The worm that tilts a sewer camera runs between two flanged F693 bearings (3 × 8 × 3, flange 9.5 × 0.7), and this part holds them in the fork's cheek. Along the worm's axis from the mesh point, its thrust faces lie at −6.2 and +8.7 mm; the wheel, 23 mm across, has its centre 15 mm to one side, and on the other side, from 6.3 mm out, the fork offers a flat ledge 2.8 mm below the axis. There is 5.7 mm of room above the axis and 6.8 below, and beyond the ledge a wall passes 10.7 mm from the mesh point and closes in at 35 degrees towards the negative end. When the drive slips at 1.1 N m the thrust is 100 N either way, in dry gas; 200 frames a year.

Thrust must go into the fork and not into the small motor, so the frame takes the worm at both ends. It is milled from 6061-T6 and left bare.

Two end walls, 11 mm square and 3.1 thick, carry the bearings with their flanges on the inside. Thrust then presses a flange against its wall in either direction. Both bores are reamed in one pass, which keeps the bearings in line.

The side towards the wheel is open. The nearer wall still clears the wheel's teeth by 0.24 mm.

On the other side a rail joins the walls and stands on the ledge. At 100 N each wall bends over about 5 mm, some 40 MPa. Two 2 mm dowels, 12.5 mm apart, fix the mesh and take the thrust. It acts at the teeth, 12.5 mm to one side of them, which adds a couple of 100 N on each dowel to its 50 N along the worm; with the 36 N that push worm and wheel apart, the worse dowel carries 140 N, or 45 MPa in shear, which is little for steel. Two M2 screws only hold the rail down. It is milled to 4.5 mm there, to sink their heads under the cover. One corner is cut at 35 degrees, which leaves 0.5 mm to the sloping wall.

The model, in FreeCAD:

```python
"""Worm frame. Holds the worm between two flanged bearings, on the z axis; its rail is dowelled to the fork's ledge. The mesh point is z = 0, the wheel lies toward +x, and +y points up from the ledge"""

import math
import FreeCAD as App
import Part
from FreeCAD import Vector

LEFT = Vector(0, -1, 0)
UP = Vector(0, 0, 1)
SLIP = 0.02  # play of the dowels in the rail
CLEARANCE = {1.6: 1.8, 2: 2.4, 2.5: 2.9, 3: 3.4, 4: 4.5}  # ISO 273 medium
WORM_BEARING, WORM_FLANGE = (3, 8, 3, 4.6), (9.5, 0.7)  # F693
CHEEK_BOSS_Y = 26
WHEEL_W = 4
WORM_SLOPE = 35
WORM_ENDS = (-6.2, 8.7)
WHEEL_Y = 26.8
WORM_Y = WHEEL_Y + WHEEL_W / 2
FRAME_WALL = 3.1
FRAME_HALF = 5.5
FRAME_RAIL = (5, 11.5)
FRAME_RAIL_T = 4.5
FRAME_NOTCH = (-0.2, 8.7)
FRAME_SCREWS, FRAME_DOWELS, FRAME_DOWEL = [(8.5, 2), (8.5, 6.5)], [(8.5, -2), (8.5, 10.5)], (2, 6, 3)  # outside the worm and along it
FRAME_ENDS = (WORM_ENDS[0] - WORM_FLANGE[1] - FRAME_WALL, WORM_ENDS[1] + WORM_FLANGE[1] + FRAME_WALL)


def holes(body, d, depth, facing, points):
    """Sinks a hole into a face that looks toward facing, at each point."""
    return body.cut([Part.makeCylinder(d / 2, depth, p, facing * -1) for p in points])


(front, rear), (near, far), foot = FRAME_ENDS, FRAME_RAIL, CHEEK_BOSS_Y - WORM_Y

walls = [Part.makeBox(2 * FRAME_HALF, 2 * FRAME_HALF, FRAME_WALL, Vector(-FRAME_HALF, -FRAME_HALF, z))
         for z in (front, rear - FRAME_WALL)]

corners = [(-near, front), (-near, rear), (-far, rear), (-far, front + (far - FRAME_HALF) / math.tan(math.radians(WORM_SLOPE))), (-FRAME_HALF, front)]
outline = Part.makePolygon([Vector(x, foot, z) for x, z in corners + corners[:1]])
rail = Part.Face(outline).extrude(Vector(0, FRAME_HALF - foot, 0))
frame = rail.multiFuse(walls).removeSplitter()

notch = Part.makeBox(far, FRAME_HALF, FRAME_NOTCH[1] - FRAME_NOTCH[0],
                     Vector(-near - far, foot + FRAME_RAIL_T, FRAME_NOTCH[0]))  # for the screws' heads
frame = frame.cut(notch)

frame = holes(frame, WORM_BEARING[1], rear - front, UP, [Vector(0, 0, rear)])
for d, places in ((CLEARANCE[2], FRAME_SCREWS), (FRAME_DOWEL[0] + SLIP, FRAME_DOWELS)):
    frame = holes(frame, d, FRAME_HALF - foot, LEFT, [Vector(-out, foot, along) for out, along in places])

result = frame.removeSplitter()
Part.show(result)
```
